All cables of the motion platform leave through a window in its base plate and end in two connectors under the rear edge. We need the enclosure that carries these connectors.

Datum is the middle of four M5 threads in the plate's underside, 320 apart across and 324 front to back. The plate's rear edge is 190 behind it. The window, 70 × 66, lies 79 to the right, looking rearward, and 88 forward; two looms, 22 thick, come down through it. Each connector has a 113 × 43 flange, needs an 86 × 35 cutout, and takes four M4 screws on 103 × 32. It faces rearward, and its open levers reach 45 out from the mounting face; they must not pass the plate's edge. A clamp with one M5 screw holds each loom 100 before its connector, in line with the connector's middle; the screw stands 22 to the right of the loom's middle.

The floor is 115 below, and foot pads leave 185 to the right and 250 to the left. The enclosure must be earthed by its own fastening. Quantity: 40 a year.

Folded sheet suits an enclosure that the base plate closes from above. I use 2 mm DC01, laser cut and bent to a hat section, with a flap folded up at each end.

The rear wall stands 145 behind the datum, so the open levers just reach the plate's edge at 190. The box is 65 deep. That leaves 11 above and below the 43 high flanges, and 50 to the floor. It is 340 long, which keeps it 15 from the nearest foot pad. The connectors sit 170 apart.

Holes for self-clinching nuts, 5.4 for M4 and 6.4 for M5, let the connectors and clamps be screwed from one side. The end flaps stop 0.5 short of the base, so the brims seat first. The cut edges are brushed round for hands and cables. The powder coat is masked at the four screw seats, which carry the earth.

The model, in FreeCAD:

```python
"""Socket box. A hat section along x, with the sockets in its +y wall and a flap folded up at each end."""

import math
import FreeCAD as App
import Part
from FreeCAD import Vector

DUCT_GAP = 0.5
CLAMP_REACH = 22
TRAY_CLAMP_AT = 100
TRAY_W = 340
TRAY_L = 290
TRAY_H = 65
TRAY_T = 2
TRAY_FLANGE = 26
TRAY_SCREWS = (320, 324)
SOCKET_PITCH = 170
SOCKET_CUT = (86, 35)
SOCKET_SCREWS = (103, 32)
CLINCH_SHANK = {4: 5.4, 5: 6.4}
EDGE = 0.3  # the break of a cut edge
CLEAR = {3: 3.4, 4: 4.5, 5: 5.5, 6: 6.6, 10: 11}
SIDES = (0, 180)
TRAY_SOCKETS = [Vector(side * SOCKET_PITCH / 2, TRAY_L / 2, -TRAY_H / 2) for side in (-1, 1)]
TRAY_CLAMPS = [Vector(side * SOCKET_PITCH / 2 + CLAMP_REACH, TRAY_L / 2 - TRAY_CLAMP_AT, TRAY_T - TRAY_H) for side in (-1, 1)]


def hole(d, depth, place):
    """A hole down from a place."""
    return Part.makeCylinder(d / 2, depth, place, Vector(0, 0, -1))


TRAY_BEND = 2 * TRAY_T  # outside

t, wall, brim, end = TRAY_T, TRAY_L / 2, TRAY_L / 2 + TRAY_FLANGE, TRAY_W / 2

# flap
half = wall - TRAY_BEND
top = TRAY_H - DUCT_GAP
diagonal = math.sqrt(0.5)
outer = [
    Vector(-TRAY_BEND, -half, 0),
    Vector(-TRAY_BEND + TRAY_BEND * diagonal, -half, TRAY_BEND - TRAY_BEND * diagonal),
    Vector(0, -half, TRAY_BEND),
]
inner = [
    Vector(-t, -half, TRAY_BEND),
    Vector(-TRAY_BEND + t * diagonal, -half, TRAY_BEND - t * diagonal),
    Vector(-TRAY_BEND, -half, t),
]
profile = Part.Wire([
    Part.Arc(*outer).toShape(),
    Part.makePolygon([outer[2], Vector(0, -half, top), Vector(-t, -half, top), inner[0]]).Edges[0],
    Part.LineSegment(Vector(0, -half, top), Vector(-t, -half, top)).toShape(),
    Part.LineSegment(Vector(-t, -half, top), inner[0]).toShape(),
    Part.Arc(*inner).toShape(),
    Part.LineSegment(inner[2], outer[0]).toShape(),
])
flap = Part.Face(profile).extrude(Vector(0, 2 * half, 0))
rim = [
    e for e in flap.Edges
    if (abs(abs(e.CenterOfMass.y) - half) < 0.01 or abs(e.CenterOfMass.z - top) < 0.01)
    and abs(e.Length - t) > 0.001
]
flap = flap.makeChamfer(EDGE, rim)  # the blank's rim is brushed round, and drawn as a chamfer

# box
box = Part.makeBox(TRAY_W, 2 * brim, t, Vector(-end, -brim, -t))
box = box.fuse(Part.makeBox(TRAY_W, TRAY_L, TRAY_H, Vector(-end, -wall, -TRAY_H)))
box = box.cut(Part.makeBox(TRAY_W, TRAY_L - 2 * t, TRAY_H - t, Vector(-end, t - wall, t - TRAY_H)))
box = box.removeSplitter()
for y, z, radius in ((wall, -TRAY_H, TRAY_BEND), (wall - t, t - TRAY_H, t), (wall - t, 0, TRAY_BEND), (wall, -t, t)):
    bends = [e for e in box.Edges if math.dist((abs(e.CenterOfMass.y), e.CenterOfMass.z), (y, z)) < 0.01]
    box = box.makeFillet(radius, bends)
rim = [
    e for e in box.Edges
    if (abs(abs(e.CenterOfMass.x) - end) < 0.01 or abs(abs(e.CenterOfMass.y) - brim) < 0.01)
    and abs(e.Length - t) > 0.001
]
box = box.makeChamfer(EDGE, rim)

room = Part.makeBox(2 * TRAY_BEND, TRAY_L, TRAY_BEND, Vector(end - TRAY_BEND, -wall, -TRAY_H))
flap = flap.translated(Vector(end, 0, -TRAY_H))
box = box.cut([room.rotated(Vector(0, 0, 0), Vector(0, 0, 1), side) for side in SIDES])
box = box.fuse([flap.rotated(Vector(0, 0, 0), Vector(0, 0, 1), side) for side in SIDES]).removeSplitter()

cuts = [
    hole(CLEAR[5], t, Vector(x * TRAY_SCREWS[0] / 2, y * TRAY_SCREWS[1] / 2, 0))
    for x in (-1, 1) for y in (-1, 1)
]
cuts += [hole(CLINCH_SHANK[5], t, place) for place in TRAY_CLAMPS]

width, height = SOCKET_CUT
opening = Part.makeBox(width, t, height, Vector(-width / 2, -t, -height / 2))
opening = opening.makeFillet(3, [e for e in opening.Edges if abs(e.Length - t) < 0.001])
for socket in TRAY_SOCKETS:
    cuts.append(opening.translated(socket))
    for x in (-1, 1):
        for z in (-1, 1):
            place = socket + Vector(x * SOCKET_SCREWS[0] / 2, 0, z * SOCKET_SCREWS[1] / 2)
            cuts.append(Part.makeCylinder(CLINCH_SHANK[4] / 2, t, place, Vector(0, -1, 0)))

result = box.cut(cuts).removeSplitter()
Part.show(result)
```
